- Spaces a row of eleven 4 mm balls between two ground rails and keeps them together while the filled row is slid in.
- The rail faces are 1.6 mm apart, with the balls centred between them.
- From the row's centre line there is 4.5 mm of room above and 5.5 mm below.
- The moving rail has an end stop at each end, 88 mm apart. The cage shifts 25 mm between them in each stroke and should not touch either.
- The further apart the end balls, the better the guide resists tilting.
- Speed up to 0.4 m/s; the cage carries no outside load. Light grease, dry indoor air.
- 3,000 a year, two in each slide. Moulds with moving cores are ruled out.

88 mm less 25 mm of shift leaves 63 mm. I make the cage 61 long, for 1 mm spare at each end. Eleven balls at a pitch of 5.5 put the end ones 55 mm apart and leave 1.4 mm of web between pockets.

The strip is 1.3 mm thick, so it has 0.15 mm to each rail, and 7 mm high, inside the room above and below. Each pocket is part of a 4.1 mm sphere. At the faces it narrows to 3.9 mm, so a ball snaps in and stays in while the row is handled.

Acetal slides well and is springy enough for that snap. The same give lets the pocket rims strip off their pins, so a two-plate mould parted on the middle plane does the job without moving cores.

CAD program (build123d, mm):

```python
"""Ball cage, drawn lying flat about the row's middle: x runs along the row, y is up in the slide, z points from rail to rail."""

from build123d import *

BALL_D, BALLS, BALL_PITCH = 4, 11, 5.5
CAGE_L, CAGE_H, CAGE_T, CAGE_R = 61, 7, 1.3, 1
CAGE_POCKET = BALL_D + 0.1  # a hollow sphere, whose rims keep the ball until the rails close on it

with BuildPart() as cage:
    with BuildSketch():
        RectangleRounded(CAGE_L, CAGE_H, CAGE_R)
    extrude(amount=CAGE_T / 2, both=True)
    with GridLocations(BALL_PITCH, 0, BALLS, 1):
        Sphere(CAGE_POCKET / 2, mode=Mode.SUBTRACT)

result = cage.part
```
